An acetal pad presses a filter onto a turning table with 5 N, 8 N at most. Your part carries the pad and does not turn; the pad does.

Zero is the upper face of the pad's ball bearing when raised, heights upward on the axis. The bearing is a 625: bore 5, width 5, so it lies from −5 to 0. The guide is a plain bore of 8 in anodised aluminium, from 13 to 27. At 43 a crosshead 8 thick lies on the rod's end; a side pin keeps it from turning. The solenoid's M5 stud comes down through the crosshead, its tip at 35, with a nut on top.

The stroke is 9 downward. No oil, since filters lie below. 25 a year.

The forces are small, so fit and cleanliness decide. I turn the rod from stainless steel 303, which runs dry in the plain bore and does not rust.

The guided part is 7.94 across, 0.06 under the bore, and runs from 0 to 43. Lowered by 9 it still fills the whole guide from 13 to 27.

Below it a journal 5.006 across and 5 long takes the bearing with a light press, and the step up to 7.94 is its stop. That step bears on the inner ring only, so the pad stays free to turn with the table.

An M5 hole 10 deep in the top takes the solenoid's stud, which enters by 8. The nut then clamps the crosshead against the rod's end face, so one thread joins solenoid, crosshead and rod.

The part in build123d (millimetres):

```python
"""Hold-down rod. The brief's zero, the bearing's upper face, is at z = 341 here."""

from build123d import *

DOWN = (0, 0, -1)
LOW = (Align.CENTER, Align.CENTER, Align.MIN)
CUT = Mode.SUBTRACT


def facing(point, way, along=None):
    return Location(Plane(point, x_dir=along, z_dir=way))


BEARINGS = {"6005": (25, 47, 12, 32), "6004": (20, 42, 12, 27), "6000": (10, 26, 8, 15), "608": (8, 22, 7, 12.5), "625": (5, 16, 5, 8.5)}  # bore, outside, width, inner ring
JOURNAL = {name: sizes[0] + 0.006 for name, sizes in BEARINGS.items()}  # k5
HOLD_ROD_D = 8
PAD_Z = (329, 341)
CROSSHEAD_Z = (384, 392)


def boss(d, points, way, height, mode=Mode.ADD):
    with Locations(*[facing(point, way) for point in points]):
        Cylinder(d / 2, height, align=LOW, mode=mode)


def hole(d, points, way, depth, lead=0):
    """Holes from the points along way, with a lead-in chamfer."""
    boss(d, points, way, depth, CUT)
    if lead:
        with Locations(*[facing(point, way) for point in points]):
            Cone(d / 2 + lead, d / 2, lead, align=LOW, mode=CUT)


def spin(profile):
    """Revolves (r, z) corners about z."""
    with BuildSketch(Plane.XZ) as section:
        Polygon(*profile, align=None)
    revolve(section.sketch, Axis.Z)


r, journal, top = HOLD_ROD_D / 2 - 0.03, JOURNAL["625"] / 2, CROSSHEAD_Z[0]
low = PAD_Z[1] - BEARINGS["625"][2]
with BuildPart() as rod:
    spin([(0, low), (journal - 0.3, low), (journal, low + 0.3), (journal, PAD_Z[1]), (r, PAD_Z[1]), (r, top - 0.4), (r - 0.4, top), (0, top)])
    hole(5, [(0, 0, top)], DOWN, 10)

result = rod.part
```
